- One of two stub pins on which the folding leaf of a bench brake swings.
- Datum: the leaf's end plane, measured outward along the pivot axis.
- Fixed upright: 1 to 7 mm, with a 12 mm reamed hole in which the pin turns, oiled.
- Hinge block: a cheek from 7.7 to 16 mm, also reamed 12 mm. The pin stays fixed in it.
- Retention: an M4 screw in the cheek, 11.85 mm out, with a dog 2.5 mm in diameter and 1 mm long.
- The pin may not reach inward of the datum, where the bed's end is in the way, nor stand out beyond the cheek.
- The owner must be able to take it out from outside; its inner end can't be reached.
- Running play: 0.2 mm at most.
- Load: 3.6 kN across the pin at the upright.
- 6,000 a year.

Both holes are reamed to 12 mm, so the running play comes off the pin: 11.95 mm gives 0.05 mm. It is 16 mm long, flush with the cheek outside and with the leaf's end inside.

A groove 3 mm wide and 10.4 mm in diameter takes the screw's dog. It lies in the middle of the cheek, away from the running surface. Even if the seat ahead of the groove gave no support, 3.6 kN × 9.35 mm would stress the grooved section to about 320 MPa, which C45 stands.

With no way to push the pin from inside, it has an M5 thread 7 mm deep in its outer end, and any M5 screw draws it out. The inner end has a 0.8 mm chamfer to find the hole in the upright.

Everything is round and worked from one end, so the pin is turned, grooved and tapped in one chucking, then parted off.

CAD program (OpenSCAD, mm):

```openscad
// Pivot pin. Inner end at z = 0; the pin is as long as the block is wide.

$fn = 96;

HALF_SPAN = 385;            // middle to the inner face of each stand
STAND_T = 6;
HALF_LEAF = 384;
BLOCK_W = 16;
END_PLAY = 0.7;             // at each stand, set by a shim while the block is welded
STEP_W = HALF_SPAN + STAND_T + END_PLAY - HALF_LEAF;
PIN_D = 11.95;
PIN_CHAMFER = 0.8;
GROOVE_D = 10.4;            // takes the dog of the set screw
GROOVE_W = 3;
GROOVE_X = (STEP_W + BLOCK_W) / 2;  // from the pin's inner end: the middle of the block's cheek
PULL_D = 5;                 // M5 to draw the pin out by
PULL_PITCH = 0.8;
PULL_TAP = 7;
PULL_CORE = 9;
eps = 0.01;

module groove() {
    translate([0, 0, GROOVE_X - GROOVE_W / 2])
        linear_extrude(GROOVE_W)
            difference() {
                circle(r = PIN_D);
                circle(d = GROOVE_D);
            }
}

module pull_hole() {
    translate([0, 0, BLOCK_W - PULL_CORE])
        cylinder(d = PULL_D - PULL_PITCH, h = PULL_CORE + eps);
    translate([0, 0, BLOCK_W - PULL_TAP])
        cylinder(d = PULL_D, h = PULL_TAP + eps);
}

module pin() {
    difference() {
        hull() {
            cylinder(d = PIN_D - 2 * PIN_CHAMFER, h = BLOCK_W);
            translate([0, 0, PIN_CHAMFER])
                cylinder(d = PIN_D, h = BLOCK_W - PIN_CHAMFER);
        }
        groove();
        pull_hole();
    }
}

pin();
```
